Link between the robot's wrist bend and its flange drive. 2,000 a year, painted, indoors.

The origin is the wrist centre, z along the bend axis, x toward the flange. It swings ±120° between cheeks 71 mm apart. Behind it the forearm's floor is 56 mm from the axis, and runs into the cheeks in a 16 mm radius.

On +z: outer ring of a 50 x 65 x 7 bearing, outer face at 34; the gear's output boss, 27 across, eight M4 on a 19.5 circle, landing at 32.35 on a high-friction shim; and an 11 mm pilot bearing, 3 mm deep in that landing. On -z: a 40 x 52 x 7 bearing, outer face at -34.

Along x: the flange drive's mount, a 56 mm spigot and four M4 at ±26, face at x = 50. Its motor, 40 square with a 38 mm round tail, reaches back to -41. Its sockets stand on +y: power out to y = 30, at x = 7 to 21, and encoder out to y = 24, at x = -36 to -27. Its leads leave toward -z, where they are tied to a post on two M3 at x = ±5.5, y = -0.5.

An M5 thread through the drum's wall, at z = 0 and 122° from x toward -y, takes a 5 mm pin that meets one in the forearm with the bend at -25.3°, from which its zero is set. Otherwise a set screw closes it.

Bend torque: 37 N m peak.

The motor fills the middle, so the body is a shell round it: a drum of 44 mm radius, 50 behind where the motor's tail lies, and a 68 x 68 block in front. It clears the cheeks by 1.5 mm each side and the forearm's floor by 6, but by only 1 at its rounded rear edges, where the floor runs into the cheeks.

The room inside is wider than its 56 mm mouth. A sand core can leave that, so it is a gravity die casting in A356, with walls about 5 mm thick, up to 12.5 round the bearing seats, and draft both ways from the middle plane. Where the way in for the motor's power socket is milled, 3 mm of wall is left.

The two bearing seats and the pilot seat are machined in line, each bearing seat 7 mm deep with a relief inside the outer ring. The gear lands on a 30 mm pad, 10.9 mm thick over the motor's room, which is deep enough for M4 threads. Each screw must hold 37 / (8 × 0.00975) = 474 N by friction; at 0.5 that takes 950 N of preload.

A window of 26 x 16.5 mm in the -z wall lets the leads out.

CAD program (build123d, mm):

```python
"""Wrist body."""

import math
from functools import cache
from types import SimpleNamespace as Sizes
from build123d import *

DRAFT = 2
FILLET = 3
LEAD = 0.5
STOCK = 2
PITCH = {3: 0.5, 4: 0.7, 5: 0.8, 6: 1, 8: 1.25, 10: 1.5, 12: 1.75}
TAP_DRILL = {3: 2.5, 4: 3.3, 5: 4.2, 6: 5, 8: 6.8, 10: 8.5, 12: 10.2}
PRESS = 0.02
FLIP = Rot(180, 0, 0)
Z_TO_X = Rot(0, 90, 0)
ALONG_X = Plane.YZ.location  # its x, y, z are a piece's y, z, x


def ring(circle, count, start=0):
    """Spots evenly spaced on a bolt circle."""
    return [(circle / 2 * math.cos(a := math.radians(start + 360 * k / count)), circle / 2 * math.sin(a)) for k in range(count)]


def grid(xs, ys):
    return [(x, y) for x in xs for y in ys]


def varied(sizes, **changes):
    return Sizes(**vars(sizes) | changes)


PILOT = 3
SHIM = 0.15
UNIT_25 = Sizes(od=115, flange=9, circle=102, count=12, phase=0, m=4, body=90, depth=27.5, face=21, proud=4, floor=2, end=33.5, stub=1, collar=5.6, bore=29, shaft=35, out=76, out_circle=57, out_count=12, out_m=4, hub=42, hub_circle=35.5, grams=(1428, 420, 200))
UNIT_20 = Sizes(od=95, flange=8, circle=84, count=12, phase=0, m=3, body=74, depth=25.5, face=19, proud=4, floor=2, end=31.5, stub=1, collar=5.6, bore=21, shaft=26, out=62, out_circle=44, out_count=8, out_m=4, hub=34, hub_circle=27.5, grams=(938, 276, 120))
FLAT_17 = Sizes(od=60, width=5, circle=54, count=8, teeth_d=43.2, cup=7.5, boss=27, boss_t=2, bore=11, boss_screws=ring(19.5, 8), boss_m=4, plug_bore=15, plug_screws=ring(21, 4),
                name="strain wave reducer, flat component set 17 without bearings, 60 x 12.5, 100 to 1, 16 N m rated, 37 N m peak")
J5_GEAR = Sizes(od=76, flange=3, circle=70, count=6, phase=30, m=3, body=64, face=13, end=6, bearing=(50, 65, 7), shoulder=54, bore=46, spline=45, pad=30, relief=61)
J5_SHAFT = Sizes(outer=(10, 19, 5), outer_at=49.3, inner=(5, 11, 5), sunk=3, neck=6.5, flange=(27, 2), collar=12, seat=8, flat=3.5, web=(56, 61), press=0.01)
J5_BOSS = J5_GEAR.spline - FLAT_17.width - FLAT_17.cup
J5_PAD = J5_BOSS - SHIM
FRAME_60 = dict(square=60, corner=80, circle=70, holes=4, m=5, spigot=50, spigot_h=3, shaft=14, key=5, rotor=30, encoder=22, encoder_d=56)
FRAME_40 = dict(square=40, corner=54, circle=46, holes=2, m=4, spigot=30, spigot_h=2.5, shaft=8, key=3, rotor=18, encoder=16, encoder_d=38)
SERVO_600 = Sizes(**FRAME_60, stator=96, brake=34, shaft_length=22, grams=(1200, 400, 450, 90), name="AC servo motor 600 W 200 V, 1.91 N m, 6000 rpm, with 24 V brake 1.9 N m and 17-bit absolute encoder")
SERVO_400 = Sizes(**FRAME_60, stator=70, brake=34, shaft_length=22, grams=(880, 280, 420, 90), name="AC servo motor 400 W 200 V, 1.27 N m, 6000 rpm, with 24 V brake 1.3 N m and 17-bit absolute encoder")
SERVO_200 = Sizes(**FRAME_60, stator=52, brake=34, shaft_length=22, grams=(580, 180, 360, 90), name="AC servo motor 200 W 200 V, 0.64 N m, 6000 rpm, with 24 V brake 0.64 N m and 17-bit absolute encoder")
SERVO_100 = Sizes(**FRAME_40, stator=55, brake=32, shaft_length=19, grams=(310, 80, 200, 50), name="AC servo motor 100 W 200 V, 0.32 N m, 6000 rpm, with 24 V brake 0.32 N m and 17-bit absolute encoder")
PULLEY = Sizes(recess=3, web=6, top=10, plane=4.5, flange=1.5, screw="ISO4762 M3x10")  # from the input shaft's end; plane: the belt's middle
LOW_PULLEY = Sizes(recess=5, web=4, top=5.5, plane=0, flange=0, screw="ISO7380 M3x8")
WRIST_PULLEY = Sizes(top=11, plane=5, gap=0.6)  # a bell over the gear's cap
PLATE_60 = Sizes(motor=SERVO_400, t=6, m=4, half=(30, 47), slots=grid((-22, 6), (-40, 40)), slide=4, sunk=0, screw=16, skew=0)
PLATE_40 = Sizes(motor=SERVO_100, t=5, m=3, half=(21, 35), slots=grid((-12, 12), (-29, 29)), slide=3, sunk=2, screw=12, skew=0)
NARROW_PLATE_60 = varied(PLATE_60, half=(30, 42), slots=grid((-12, 12), (-36, 36)), slide=3)
SKEW_PLATE_60 = varied(PLATE_60, half=(35, 47), slots=grid((-27, -7), (-39, 39)), slide=3, skew=-34)  # turned against its belt, so that the motor lies flat behind the wall that the elbow folds back to
STAGE = {"J1": Sizes(unit=UNIT_25, motor=SERVO_400, plate=PLATE_60, pulley=PULLEY, teeth=34, centres=60, belt=14, flanges=(-1,)),
         "J2": Sizes(unit=UNIT_25, motor=SERVO_600, plate=PLATE_60, pulley=PULLEY, teeth=34, centres=145, belt=14, flanges=(-1, 1)),
         "J3": Sizes(unit=UNIT_20, motor=varied(SERVO_400, shaft_length=30), plate=SKEW_PLATE_60, pulley=LOW_PULLEY, teeth=34, centres=195, belt=24, flanges=(-1, 1)),
         "J4": Sizes(unit=UNIT_20, motor=SERVO_200, plate=NARROW_PLATE_60, pulley=PULLEY, teeth=28, centres=50, belt=16, flanges=(-1,)),
         "J5": Sizes(unit=J5_GEAR, motor=SERVO_100, plate=PLATE_40, pulley=WRIST_PULLEY, teeth=26, centres=125, belt=13, flanges=(-1, 1))}


def fork(unit, half, gap, bearing, hub_m, hub_t, hub_circle, way=0, web=0, shim=0, spring=0):
    """A forked joint: the inner link is 2 x half wide, with the reducer in the near cheek and a ball bearing on a hub in the far one."""
    face = half - PILOT
    return Sizes(unit=unit, half=half, cheek=half + gap, face=face, seat=face + unit.face, floor=face + unit.face - unit.flange, web=web, heads=face - web, way=way, shim=shim,
                 bearing=bearing, pilot=bearing[1] + 2, shoulder=bearing[1] - 6, hub_m=hub_m, hub_t=hub_t, hub_circle=hub_circle, spring=spring)


WRIST_JOINT = fork(J5_GEAR, 34, 1.5, (40, 52, 7), 3, 3, 63)  # the hub's flange is faced to the measured gap, so that it preloads both ball bearings by 0.03
TURRET_BEAN = Sizes(r=66, length=STAGE["J2"].centres, flanks=(140, 140), place=Rot(0, 0, 166), seat=100, cover=28, edge=13, crown=0, wall=3, m=3, inset=4.5, grip=18)
WRIST = Sizes(r=44, lobe=(10, 40), front=50, block=68, edge=6, wall=5, pocket=(43, 45), tail=(41, -42), seat=56, seat_end=36, motor=47, spline=54, mount=58, collar=61, corners=grid((-26, 26), (-26, 26)))
SOCKET_ROOM = Sizes(power=(-13, 13, 0, 31), power_end=18, encoder=(-37.5, -14, 0, 25.5), encoder_half=7, cutter=10, window=(-12, 14, 4, 20.5))  # beside the flange drive's motor, and the way from there out through the -z bearing
LEAD_POST = Sizes(plan=(-10, 10, -5, 4), z=(-26.5, -48), foot=4, screws=grid((-5.5, 5.5), (-0.5,)), tie=-43, groove=0.6)
BLANKED = {"turret": TURRET_BEAN.place * Pos(TURRET_BEAN.length, 0) * Rot(0, 0, -143) * Pos(63, 0, -36) * Z_TO_X,  # M5 threads closed by set screws; the turret's takes a user's cable clamp
            "forearm": Pos(-45, -23, -43) * FLIP, "wrist": Rot(0, 0, -122) * Pos(WRIST.r, 0) * Z_TO_X}


def bore(d, start, end, spots=((0, 0),), on=Location(), lead=0, mode=Mode.SUBTRACT):
    """Round holes along the z of `on`, with a lead-in chamfer at the start."""
    way = math.copysign(1, end - start)
    tools = [Solid.make_cylinder(d / 2, abs(end - start), Plane((x, y, start), z_dir=(0, 0, way))) for x, y in spots]
    if lead:
        tools += [Solid.make_cone(d / 2 + 2 * lead, d / 2, 2 * lead, Plane((x, y, start - way * lead), z_dir=(0, 0, way))) for x, y in spots]
    add([tool.moved(on) for tool in tools], mode=mode)


def boss(d, start, end, spots=((0, 0),), on=Location()):
    bore(d, start, end, spots, on, mode=Mode.ADD)


def tapped(m, start, end, spots=((0, 0),), on=Location(), run_out=3):
    """Blind threads, drilled run_out pitches deeper."""
    bore(TAP_DRILL[m], start, end + math.copysign(run_out * PITCH[m], end - start), spots, on)
    bore(m, start, end, spots, on)


def prism(face, start, end, on=Location()):
    return Solid.extrude(face.face().moved(Pos(0, 0, start)), (0, 0, end - start)).moved(on)


def outline(corners):
    """A face through (x, y) or (x, y, corner radius)."""
    with BuildSketch() as sketch:
        Polygon(*[c[:2] for c in corners], align=None)
        for x, y, r in (c for c in corners if len(c) > 2):
            fillet(sketch.vertices().sort_by_distance((x, y, 0))[0], r)
    face = sketch.face()
    return face if face.normal_at().Z > 0 else -face


def pad(x0, x1, y0, y1, r=0):
    return outline([(x, y, r)[:3 if r else 2] for x, y in ((x0, y0), (x1, y0), (x1, y1), (x0, y1))])


def centred(size, r=0, at=(0, 0)):
    return pad(at[0] - size[0] / 2, at[0] + size[0] / 2, at[1] - size[1] / 2, at[1] + size[1] / 2, r)


def between(x0, x1):
    return prism(centred((400, 400)), x0, x1, ALONG_X)


def drafted(face, half, on=Location()):
    """A prism that narrows both ways from the parting at z = 0."""
    with BuildPart() as block:
        extrude(face, amount=half, dir=(0, 0, 1), taper=DRAFT)
        mirror(about=Plane.XY)
    return block.solid().moved(on)


def rounded_block(face, half, edge):
    """Drafted both ways, with the edges of its two flat sides rounded."""
    block = drafted(face, half)
    return block.fillet(edge, block.edges().group_by(Axis.Z)[0] + block.edges().group_by(Axis.Z)[-1])


def wrist_drum(inset=0):
    """A little fuller behind, for the motor's encoder."""
    r, (back, lobe) = WRIST.r - inset, WRIST.lobe
    normal = Vector(-1, 0).rotate(Axis.Z, -math.degrees(math.acos((WRIST.r - lobe) / back)))
    front, rear = normal * r, normal * (lobe - inset) - Vector(back, 0)
    with BuildSketch() as sketch:
        with BuildLine():
            for side in (1, -1):
                Line((front.X, side * front.Y), (rear.X, side * rear.Y))
            ThreePointArc((front.X, -front.Y), (r, 0), (front.X, front.Y))
            ThreePointArc((rear.X, rear.Y), (inset - lobe - back, 0), (rear.X, -rear.Y))
        make_face()
    return sketch.face()


@cache
def wrist_skin():
    """The drum and the block that carries the flange drive, running on past its face."""
    w = WRIST
    with BuildSketch() as side:
        add(wrist_drum())
        Rectangle(w.front + 20, w.block, align=(Align.MIN, Align.CENTER))
        fillet(side.vertices().filter_by_position(Axis.X, 1, w.front - 1), 9)
    return rounded_block(side.face(), WRIST_JOINT.half, w.edge)


POWER_ROOM, LEAD_WINDOW = pad(*SOCKET_ROOM.power, SOCKET_ROOM.cutter / 2 + 0.5), pad(*SOCKET_ROOM.window, 6)
BEARING_FLOOR = WRIST_JOINT.half - J5_GEAR.bearing[2]  # on both sides; the floor inside each outer ring lies 0.5 deeper


@cache
def wrist_room(past=8):
    w, half = WRIST, WRIST.pocket[0] / 2
    with BuildPart() as room:
        boss(w.tail[0], w.tail[1], 0, on=Z_TO_X)
        fillet(room.edges().sort_by(Axis.X)[0], 4)
        add(rounded_block(wrist_drum(w.wall), half, FILLET))
        add(prism(centred(w.pocket, 6), 0, w.front, Z_TO_X))
        add(prism(pad(*SOCKET_ROOM.encoder, 4), -SOCKET_ROOM.encoder_half, SOCKET_ROOM.encoder_half))
        boss(w.seat - 2 * STOCK, w.seat_end + STOCK, w.front + past, on=Z_TO_X)
        add(prism(LEAD_WINDOW, -WRIST_JOINT.half - past, 0))
    return room.part


w, f, g = WRIST, WRIST_JOINT, J5_GEAR
with BuildPart() as body:
    add(wrist_skin())
    add(between(-100, w.front), mode=Mode.INTERSECT)
    for side, seat, relief in ((1, g.bearing[1] - PRESS, g.relief), (-1, f.bearing[1], f.shoulder)):
        bore(seat, side * f.half, side * BEARING_FLOOR, lead=LEAD)
        bore(relief, side * f.half, side * (BEARING_FLOOR - 0.5))
    boss(g.pad, 0, J5_PAD)
    add(wrist_room(), mode=Mode.SUBTRACT)
    bore(J5_SHAFT.inner[1] - J5_SHAFT.press, J5_PAD, J5_PAD - J5_SHAFT.sunk)
    bore(J5_SHAFT.inner[1] - 2, J5_PAD, J5_PAD - J5_SHAFT.sunk - 1)
    bore(FLAT_17.boss_m, J5_PAD, 0, FLAT_17.boss_screws)
    bore(3, -f.half, 0, LEAD_POST.screws)
    add(prism(POWER_ROOM, SOCKET_ROOM.power_end, w.front, Z_TO_X), mode=Mode.SUBTRACT)
    bore(w.seat, w.front, w.seat_end, on=Z_TO_X, lead=LEAD)
    tapped(4, w.front, w.front - 10, w.corners, Z_TO_X)
    bore(5, 4, -9, on=BLANKED["wrist"])

result = body.part
```
